- Holds the top or bottom edge of a glass pane in a metal window frame and keeps it from rattling.
- Datum: the frame's outer edge, 468 mm long. The groove's floor is 4 mm in from it; the groove is 6 mm wide and 9 mm deep.
- Pane: 4 mm thick, 457 mm long, 1.97 kg. Its edge is nominally 5.5 mm in from the datum.
- The window leans back 7°, and the pane's weight rests on the lower gasket.
- At each end it meets an upright gasket at 45°, corner to corner with the frame's own mitre.
- Music plays next to it. Dust must stay out.
- Needed: 120 a year.

A soft channel that wraps the glass does both jobs, cushion and dust seal. EPDM keeps its spring for years, and a glazing channel comes by the metre, so each piece only needs two mitre cuts.

The channel is 6 mm wide outside, to fill the groove. Each lip is 1.2 mm thick, which leaves 3.6 mm between them for 4 mm of glass. The pane squeezes each lip by 0.2 mm, a sixth of its thickness: enough to stop a rattle.

The web under the pane is 1 mm thick and leaves 0.5 mm of play at the edge. The lower one carries 19 N over 457 × 4 mm, about 0.01 MPa.

With a depth of 8.5 mm the rubber ends 0.5 mm inside the groove and hardly shows. Its length is 460 mm at the web and 443 mm at the lips.

The model, in CadQuery:

```python
"""Cross gasket."""

import cadquery as cq

WIDTH = 500
SIDE_T = 15
HALF = WIDTH / 2
INNER = HALF - SIDE_T
FRAME_W = 13
FRAME_PLAY = 1
FRAME_HALF = INNER - FRAME_PLAY
GROOVE_FLOOR = 4
GROOVE_FRONT = 11
GASKET_T = 1
PANE_T = 4
GASKET_LIP = 1.2
GROOVE_BACK = GROOVE_FRONT + PANE_T + 2 * GASKET_T
GASKET_W, GASKET_H = FRAME_W - GROOVE_FLOOR - 0.5, GROOVE_BACK - GROOVE_FRONT
GASKET_SECTION = [(GROOVE_FLOOR + a, -GROOVE_FRONT - b) for a, b in
                  [(0, 0), (GASKET_W, 0), (GASKET_W, GASKET_LIP), (GASKET_T, GASKET_LIP), (GASKET_T, GASKET_H - GASKET_LIP), (GASKET_W, GASKET_H - GASKET_LIP),
                   (GASKET_W, GASKET_H), (0, GASKET_H)]]

# 45 degree mitres at both ends
mitre = (
    cq.Workplane("XZ")
    .polyline([(0, -FRAME_HALF), (FRAME_W, FRAME_W - FRAME_HALF),
               (FRAME_W, FRAME_HALF - FRAME_W), (0, FRAME_HALF)])
    .close()
    .extrude(GROOVE_BACK + 1)
)

result = (
    cq.Workplane("XY")
    .polyline(GASKET_SECTION)
    .close()
    .extrude(FRAME_HALF, both=True)
    .intersect(mitre)
)
```
